A guide robot's laser scanner looks out through a slot round its base. This part closes the slot from above. Positions are from the robot's axis and the floor.

- It lies on a plastic shell 203 mm up, over M4 threads at 75 mm to each side, 101 ahead, and 198 to each side, 35 behind.
- The outer cover's hem rises to 254 mm in front and falls to 203 mm at 53 degrees to each side. Its inner radius is 218 mm at 203 mm height, 209 at 254 and 205 at 265. No gap may show behind the hem.
- The scanner's dome, 40 mm wide, tops out at 207 mm, 174 ahead. It needs a free view forward and up, 63 mm wide.
- A black hood over the scanner fixes at 18 mm to each side, 120 ahead, with M3.
- Circuit boards below must stay reachable from 101 mm ahead of the axis backward.
- Visitors' hands can reach the underside.
- 300 a year.

One flat and one slope do this job, so I make it from a single 2 mm aluminium sheet with one bend. The flat lies on the shell at 203 mm. From a crease 150 mm ahead, the front rises at 47 degrees. In the middle it ends about 262 mm up, 8 mm above the hem; about 45 degrees to each side that overlap runs out, and there the hem hides the edge only from eyes above it.

The upper edge and the flat's rim keep about 1.2 mm from the cover, so the painted sheet doesn't rub. The two front corners are closed too: the slope runs on to 156 mm to each side at the crease, and the flat reaches the bend over its full width. Only at the bend's two ends, where the edge steps in by 2 mm, is the gap wider: just under 3 mm, too narrow for a finger. A slope that stopped at 150 mm, with a flat that started 145 mm ahead, would leave a three-cornered hole there, about 9 mm deep behind the cover, that shows from below and lets a finger meet the sheet's corner.

The dome stands ahead of the crease, under the slope. An unbroken sheet would clear it by about 8 mm, but white paint so near would throw the scanner's light back into it. A 63 mm opening therefore runs from the flat across the crease and ends in an arch, 27 mm higher at its middle. It keeps the sheet about 22 mm from the dome, with the black hood behind. Forward, the view is free to about 60 degrees up, where the hem cuts it off. Straight up it isn't free: from 175 mm ahead the sheet covers the dome's front half, and the hood covers the rest. A large cut-out behind keeps the boards reachable.

The lower edges, which a hand can meet, are broken before powder coating. A formed plastic roof would need a tool.

The model, in build123d:

```python
"""Slot roof. Ahead is -y; the skirt is the outer cover, and the brow is its raised hem."""

import math
from build123d import *

WALL = 3
SLOT_Z1 = 203
ROOF_T = 2
WELL_W = 63
WELL_Y1 = -134
CREASE_Y, ROOF_SLOPE, ARCH_SIDE, ARCH_TOP = -150, 47, 18, 37  # the roof rises to the brow, with an arch over the lidar
ISLAND = [(s * x, y, r) for s in (1, -1) for x, y, r in [(62, -101, 8), (72, -84, 8), (182, 0, 20), (180, 70, 20), (134, 148, 20), (45, 175, 20)][::s]]  # way through the base shell to the boards
SKIRT_ARC, SKIRT_ARC_Z, SKIRT_R, SKIRT_LEAN = 200, 195, 221, 26.5
SHELL_POSTS = [(s * x, y) for x, y in ((75, -101), (198, 35), (85, 181)) for s in (-1, 1)]
HOOD_SCREWS = [(-18, -120), (18, -120)]


def sin(a):
    return math.sin(math.radians(a))


def cos(a):
    return math.cos(math.radians(a))


def tan(a):
    return math.tan(math.radians(a))


def outline(points):
    """A polygon to add to the open sketch; a third number rounds that corner."""
    with BuildSketch(mode=Mode.PRIVATE) as shape:
        with BuildLine():
            Polyline(*[p[:2] for p in points], close=True)
        make_face()
        for p in points:
            if len(p) > 2 and p[2] > 0:
                fillet(shape.vertices().sort_by_distance((p[0], p[1], 0))[0], p[2])
    return shape.sketch


def prism(points, plane, length, both=False):
    with BuildPart(mode=Mode.PRIVATE) as body:
        with BuildSketch(plane):
            add(outline(points))
        extrude(amount=length, both=both)
    return body.part


def strip(line, t, r=None):
    """The section of a bent sheet, t thick, about its middle line; r is the inside radius."""
    r, pts, sides = r or t, [Vector(*p) for p in line], []
    ways = [(b - a).normalized() for a, b in zip(pts, pts[1:])]
    for s in (1, -1):
        side = []
        for p, a, b in zip(pts, [ways[0], *ways], [*ways, ways[-1]]):
            q, turn = p + Vector(-a.Y - b.Y, a.X + b.X) * (s * t / 2 / (1 + a.dot(b))), s * a.cross(b).Z
            side.append((q.X, q.Y, 0 if abs(turn) < 1e-6 else r if turn > 0 else r + t))
        sides += side[::s]
    return sides


def holes(points, d):
    """Round holes in the open sketch."""
    add([Pos(*p) * Face(Wire.make_circle(d / 2)) for p in points], mode=Mode.SUBTRACT)


def block(x0, x1, y0, y1, z0, z1):
    return Solid.make_box(x1 - x0, y1 - y0, z1 - z0, Plane((x0, y0, z0)))


def skirt_r(z, wall=0):
    knee = SKIRT_ARC_Z + (SKIRT_ARC - wall) * sin(SKIRT_LEAN)
    return SKIRT_R - SKIRT_ARC + math.sqrt((SKIRT_ARC - wall) ** 2 - (min(z, knee) - SKIRT_ARC_Z) ** 2) - max(z - knee, 0) * tan(SKIRT_LEAN)


SLOPE = Plane((0, CREASE_Y, SLOT_Z1), (-1, 0, 0), (0, sin(ROOF_SLOPE), cos(ROOF_SLOPE)))  # the roof's sloping underside: y up the slope, z into the skirt


def roof_edge(x):
    """How far up the slope the roof reaches at x, just clear of the skirt."""
    s = 0
    for _ in range(30):
        s = (math.sqrt((skirt_r(SLOT_Z1 + s * sin(ROOF_SLOPE), WALL) - 1.2) ** 2 - x**2) + CREASE_Y) / cos(ROOF_SLOPE) * 0.5 + s * 0.5
    return s


half, rim, wing, t = WELL_W / 2, SKIRT_R - WALL - 1.5, 156, ROOF_T  # at the crease, the rim is 156 to each side
top = (CREASE_Y - 100 * cos(ROOF_SLOPE), SLOT_Z1 + 100 * sin(ROOF_SLOPE))
with BuildPart() as roof:
    add(prism(strip([(top[0] + t / 2 * sin(ROOF_SLOPE), top[1] + t / 2 * cos(ROOF_SLOPE)), (CREASE_Y + t / 2 * tan(ROOF_SLOPE / 2), SLOT_Z1 + t / 2), (CREASE_Y + 6, SLOT_Z1 + t / 2)], t), Plane.YZ, wing, True))
    with BuildSketch(SLOPE.offset(-1)):  # trimmed to the skirt, with the arch
        with Locations((0, 52)):
            Rectangle(2 * wing + 10, 104)
        with BuildSketch(mode=Mode.SUBTRACT):
            with BuildLine():
                rim_points = [(x, roof_edge(x)) for x in (-wing - 1, -120, -80, 0, 80, 120, wing + 1)]  # runs out past the sheet's sides
                for k in (0, 2, 4):
                    ThreePointArc(*rim_points[k : k + 3])
                Polyline(rim_points[-1], (wing + 1, -5), (-wing - 1, -5), rim_points[0])
            make_face()
        with BuildLine():
            ThreePointArc((-half, ARCH_SIDE), (0, ARCH_TOP), (half, ARCH_SIDE))
            Polyline((half, ARCH_SIDE), (half, 3), (-half, 3), (-half, ARCH_SIDE))
        make_face()
    extrude(amount=t + 2, mode=Mode.SUBTRACT)
    with BuildSketch(Plane.XY.offset(SLOT_Z1)):
        Circle(rim)
        add(outline([(-rim, CREASE_Y + 2), (rim, CREASE_Y + 2), (rim, 55), (-rim, 55)]), mode=Mode.INTERSECT)  # forward to the bend, so that no corner is open
        add(outline(ISLAND), mode=Mode.SUBTRACT)
        holes(SHELL_POSTS[:4], 4.5)
        holes(HOOD_SCREWS, 3.4)
    extrude(amount=t)
    add(block(-half, half, CREASE_Y - 5, WELL_Y1, SLOT_Z1 - 1, SLOT_Z1 + 10), mode=Mode.SUBTRACT)

result = roof.part
```
